Customers bolt their torches and tools to this piece, the last link of a six-axis robot. Its front must follow ISO 9409-1-40-4-M6: a 50 mm spigot, a 25 mm recess with 6 mm clear depth, four M6 on a 40 mm circle at 45°, and a 6 mm pin hole on that circle at the top.

Behind it is a gear unit's rotating output, 43.96 mm across, whose face lies 13 mm behind the tool face. It has six M4 threads on a 17 mm circle and, on its axis, a plugged 7 mm bore that leads to the motor's draw screw. The unit's fixed case, 76 mm across, ends 18 mm behind the tool face. Its twelve M3 screws, on a 68 mm circle, have heads 5.5 mm across that stand 3 mm further forward. Neither case nor heads may be touched.

Peak torque is 33 N m. The payload is 6 kg, centred up to 50 mm ahead and 50 mm off axis. Tools are changed often, near spatter. The operator needs a visible zero mark. Build rate: 2,000 a year.

Only 13 mm separates the two mating faces, so both screw patterns share one short disc. It is turned from C45, whose threads stand repeated tool changes better than aluminium, and blackened.

The body is 62 mm across and 14.5 mm thick, with the spigot turned to 49.98 mm over the front 6 mm. That is the middle of the standard's h8 band; 49.96 mm would be 0.001 mm under its limit. At the back a 44 mm recess, 1.5 mm deep, centres it on the output and leaves 3.5 mm to the fixed case. The case's screw heads come closer: they end 0.5 mm behind the disc and lie 0.25 mm outside its rim, so it must grow neither wider nor further back.

The 25 mm recess is 10 mm deep. The M4 heads take 4 mm of that, so the standard's 6 mm stays clear. The screws clamp a 3 mm web, whose 7 mm centre hole lies over the output's bore. At 6.7 kN each, friction holds 6 × 6,700 × 0.12 × 0.0085 = 41 N m against the 33 N m peak, a modest margin that depends on correct tightening.

The M6 threads are blind, 9 mm deep, and a notch in the rim shows zero. If they ran right through, a screw that reached 13 mm into the disc would meet the output's face and could push the disc off its seat; the drilled holes end 1.1 mm short of that face. A tool's screws may reach at most 9 mm into the disc: a longer one jams at the thread's end and leaves the tool loose. The customer's manual must give this limit.

The robot's own torch mount has M6 × 16 screws, which would reach 11.2 mm. Its designer is asked for M6 × 12, which reach 7.2 mm, 1.2 times their diameter.

The model, in CadQuery:

```python
"""Tool flange. The tool face lies at z = 0 and looks along +z; the brief's top is +y."""

import math
import cadquery as cq

FLANGE_X = 100
LEAD = 0.5
CLOSE = 0.02
WITNESS_W = 2.2
CLEAR = 4.5  # M4

J6_UNIT_OUT, J6_UNIT_FACE, J6_UNIT_OUT_HOLES = 44, 34, 17
J6_X = 53
FLANGE_D, FLANGE_T, RECESS_DEPTH = 62, 14.5, 10  # the recess is 6 deep over its screws
TOOL_SPIGOT, TOOL_RECESS, TOOL_SCREWS, TOOL_PIN = 50, 25, 40, (0, 20)  # ISO 9409-1-40-4-M6


def drill_point(d):
    return d / 2 * math.tan(math.radians(20))


def revolved(section):
    """A body of revolution about z, from its half section (diameter, z)."""
    return (
        cq.Workplane("XZ")
        .polyline([(d / 2, z) for d, z in section])
        .close()
        .revolve(360, (0, 0), (0, 1))
    )


# ISO 9409-1-40-4-M6
spigot = TOOL_SPIGOT - CLOSE
seat = J6_X + J6_UNIT_FACE - FLANGE_X
flange = revolved([
    (FLANGE_D - 2 * LEAD, -FLANGE_T),
    (FLANGE_D, -FLANGE_T + LEAD),
    (FLANGE_D, -6 - LEAD),
    (FLANGE_D - 2 * LEAD, -6),
    (spigot, -6),
    (spigot, -LEAD),
    (spigot - 2 * LEAD, 0),
    (TOOL_RECESS + 2 * LEAD, 0),
    (TOOL_RECESS, -LEAD),
    (TOOL_RECESS, -RECESS_DEPTH),
    (7 + 2 * LEAD, -RECESS_DEPTH),
    (7, -RECESS_DEPTH - LEAD),
    (7, seat + LEAD),
    (7 + 2 * LEAD, seat),
    (J6_UNIT_OUT, seat),
    (J6_UNIT_OUT, -FLANGE_T + LEAD),
    (J6_UNIT_OUT + 2 * LEAD, -FLANGE_T),
])

flange = (
    flange.copyWorkplane(cq.Workplane("XY"))
    .polarArray(J6_UNIT_OUT_HOLES / 2, 0, 360, 6)
    .hole(CLEAR)
)

# blind, so that no tool screw reaches the gear unit
tapped = revolved([(0, 0), (6, 0), (6, -9), (5, -9), (5, -11), (0, -11 - drill_point(5))]).val()
flange = flange.cut(
    cq.Workplane("XY")
    .polarArray(TOOL_SCREWS / 2, 45, 360, 4)
    .eachpoint(lambda loc: tapped.moved(loc))
)

reamed = revolved([(0, 0), (6, 0), (6, -8), (5.8, -8), (5.8, -9), (0, -9 - drill_point(5.8))])
flange = flange.cut(reamed.translate((*TOOL_PIN, 0)))

# a zero notch
witness = (
    cq.Workplane("XY", origin=(0, FLANGE_D / 2 + 0.5, -6 - 3))
    .slot2D(3 + WITNESS_W, WITNESS_W, 90)
    .extrude(3)
)
flange = flange.cut(witness)

result = flange
```
